This is the motor-side leg of a wheel fork on a crop sprayer. Measure from the wheel axle.

The crown's flat underside is 366 mm up; the blade is welded to it. The blade stands between the gear case, 45 mm from the steering axis, and the crown's end at 65 mm. A motor beside it starts 21 mm from the blade's centre line.

Two M10 bolts pass through from outside into weld-in bushes of 18 mm diameter: one at the axle, one 70 mm above it that stops the gear case from turning. An 8 mm motor cable comes down out of the crown and leaves through the outer face, away from the gear case, 310 mm above the axle, through a grommet for an 18 mm hole.

Peak wheel torque is 150 N m, with 230 N fore and aft at the axle. A furrow adds 300 N sideways. Quantity: 200 a year.

The blade has to be slim, carry the whole drive reaction and hide a cable, so it is a tube: 30 mm fore and aft, 20 mm across, 3 mm wall. It fills the 20 mm beside the gear case and clears the motor by 6 mm.

At the crown the peak moment is 150 + 230 x 0.366 = 234 N m. The tube's 1,600 mm³, with its rounded corners, makes that 146 MPa. The furrow's 300 N adds up to 88 MPa sideways. S235 would be at its yield, so the blade is S355. The two bolts carry the torque as a couple of 150/0.07 = 2.1 kN.

Each bush hole is 18.25 mm and passes through both walls, so the bush is welded at both faces and the bolt cannot crush the tube. The 18 mm cable hole is cut in the outer wall only. It is centred on the neutral axis for fore-and-aft bending, where it costs about 6% of the stiffness. Sideways it cuts the most stressed wall and leaves 594 mm³, so the furrow's 300 x 0.31 = 93 N m makes up to 157 MPa there. With 147 MPa from fore-and-aft bending that is up to 304 MPa: the hole, not the crown, is the weakest place, and S355 still holds.

The blade runs 25 mm past the axle to hold the lower bush, 391 mm in all. It is sawn and drilled.

The model, in OpenSCAD:

```openscad
// Inner blade, along x with the crown's end at +x.
//
// The origin is at mid-length, so the wheel axle is at x = -170.5; y is fore and aft, and +z points outward, away from the gear case.
// WHEEL_R, CROWN_TOP and BLADE_CABLE_Z are heights above the ground.

$fn = 96;
eps = 0.01;

WHEEL_R = 330;
WELD_PLAY = 0.25;
CROWN = [40, 50, 3];
CROWN_TOP = 746;
CROWN_BOTTOM = CROWN_TOP - CROWN[1];
BLADE = [30, 20, 3];
BLADE_END = 25;
BLADE_L = CROWN_BOTTOM - WHEEL_R + BLADE_END;
BLADE_BUSH_D = 18;
TORQUE_R = 70;
BLADE_CABLE_Z = 640;
BLADE_CABLE_D = 18;
BLADE_AXLE = BLADE_END - BLADE_L / 2;

module rounded_rectangle(w, h, r) {
    offset(r = r)
        square([w - 2 * r, h - 2 * r], center = true);
}

module tube(section, length) {
    w = section[0];
    h = section[1];
    wall = section[2];
    rotate([90, 0, 90])
        linear_extrude(height = length, center = true)
            difference() {
                rounded_rectangle(w, h, 2 * wall);
                rounded_rectangle(w - 2 * wall, h - 2 * wall, wall);
            }
}

// A hole through the top and bottom walls of a tube.
module upright(section, x, d) {
    translate([x, 0, 0])
        cylinder(d = d, h = section[1] + 2 * eps, center = true);
}

// A hole through the top wall only.
module top_hole(section, x, d) {
    depth = section[2] + 1;
    translate([x, 0, section[1] / 2 - depth])
        cylinder(d = d, h = depth + eps);
}

difference() {
    tube(BLADE, BLADE_L);
    upright(BLADE, BLADE_AXLE, BLADE_BUSH_D + WELD_PLAY);
    upright(BLADE, BLADE_AXLE + TORQUE_R, BLADE_BUSH_D + WELD_PLAY);
    top_hole(BLADE, BLADE_AXLE + BLADE_CABLE_Z - WHEEL_R, BLADE_CABLE_D);
}
```
